Design the piece that carries a 125 kHz disc tag, 6 mm across and 2 mm thick, in the front rail of a laboratory instrument. The rail is 1.2 mm stainless sheet with a window 23 mm wide and 10.4 mm high. Measured from the rail's front face, a reader's antenna sweeps past 5.5 mm behind it, level with the window's middle, and must not be touched; a tray in front leaves 4 mm. Service people read the same tag from the front. It is fitted once, by hand, from the front, where the back of the rail can't be reached. Solvent vapour is usual; 600 are needed a year.

The tag must sit in the window with no metal before or behind it, and the holder must fasten itself from the front. That suggests a plastic snap-in piece, and PA6 has the spring for it and stands the vapour.

A 22.7 x 10.1 mm body enters the window with 0.15 mm of play a side. A 27 x 17.4 mm frame, 2.6 mm thick, stops it on the front face. In the middle a ring, open at both ends, takes the tag, which is glued in. The back is 3 mm behind the rail's face, so the antenna passes 2.5 mm clear.

Each end wall is slit into an arm 1.1 mm thick with a barb of 0.6 mm, which catches the sheet by 0.45 mm. The slit behind the arm is 0.7 mm wide, so the barb takes only the last 1.2 mm of the 6.7 mm arm and begins 5.5 mm from its root: when it retreats by 0.45 mm there, the arm's tip moves 0.45 x (1 + 1.5 x 1.2 / 5.5) = 0.60 mm, which the slit allows. A barb 2.5 mm long would begin 4.2 mm from the root and move the tip 0.45 x (1 + 1.5 x 2.5 / 4.2) = 0.85 mm, 0.15 mm too much for a straight push. Openings in the frame in front of the arms let blades of the mould form the barbs, so the tool needs no side slides.

The part in CadQuery (millimetres):

```python
"""Tag holder. Holds the transport's revision tag. Its end walls are slit into two arms, which snap behind the front rail."""

import cadquery as cq

DOWEL_PLAY = 0.1
SLIP = 0.3  # play of a moulding in a cut or cast opening
SHEET = 1.2
TAG_WINDOW = (23, 10.4)
TAG_FRAME = (27, 17.4)
TAG, TAG_Y = 6, (0.9, 3)
SNAP_Z, SNAP_SLIT, SNAP_WALL, SNAP_BARB = (-3.5, 3.2), 0.7, 1.1, 0.6


def span(middle, size):
    return (middle - size / 2, middle + size / 2)


def block(x, z, y, radius=0):
    """A block between three spans, its edges along y rounded."""
    body = (
        cq.Workplane("XZ", origin=((x[0] + x[1]) / 2, y[0], (z[0] + z[1]) / 2))
        .rect(abs(x[1] - x[0]), abs(z[1] - z[0]))
        .extrude(y[0] - y[1])
    )
    return body.edges("|Y").fillet(radius) if radius else body


def disc(d, y):
    return cq.Workplane("XZ", origin=(0, y[0], 0)).circle(d / 2).extrude(y[0] - y[1])


def snap_window(side):
    """The opening in the tag holder's frame through which the mould forms one snap arm."""
    edge = (TAG_WINDOW[0] - SLIP) / 2
    return (side * (edge - SNAP_WALL - SNAP_SLIT), side * (edge + SNAP_BARB + 0.3)), (SNAP_Z[0], SNAP_Z[1] + SNAP_SLIT)


w, h, back = TAG_WINDOW[0] - SLIP, TAG_WINDOW[1] - SLIP, TAG_Y[1]
holder = (
    block(span(0, TAG_FRAME[0]), span(0.6, TAG_FRAME[1]), (-2.6, 0), 0.5)
    .union(block(span(0, w), span(0, h), (0, back), 0.5))
    .cut(block(span(0, TAG_FRAME[0] - 2.2), span(0.6, TAG_FRAME[1] - 2.2), (-2.6, -1), 0.4))
    .cut(block(span(0, w - 2 * SNAP_WALL), span(0, h - 2 * SNAP_WALL), (-1, back - SNAP_WALL), 0.4))
    .union(disc(TAG + 1.6, TAG_Y))
    .cut(disc(TAG + DOWEL_PLAY, TAG_Y))
    .cut(block(span(0, 7.4), (5.8, 7.8), (-1, 0), 0.8))
)
for side in (-1, 1):
    x, z = snap_window(side)
    edge, barb = side * w / 2, side * (w / 2 + SNAP_BARB)
    holder = (
        holder.cut(block(span(side * 7, 3), span(0.6, 4), (back - SNAP_WALL, back)))
        .cut(block(span(side * 3.6, 5), (-6.6, -5.7), (-1, 0)))
        .cut(block(x, z, (-1, 0)))
        .cut(block((x[0], x[0] + side * SNAP_SLIT), z, (0, back)))
        .cut(block(x, (SNAP_Z[1], z[1]), (0, back)))
        .union(
            cq.Workplane("XY", origin=(0, 0, SNAP_Z[1] - 1.2))
            .polyline([(edge, SHEET + 0.15), (barb, SHEET + 0.15), (barb, SHEET + 0.5), (edge, back)])
            .close()
            .extrude(1.2)  # a longer barb would drive the arm's tip against the slit's far side
        )
    )

result = holder
```
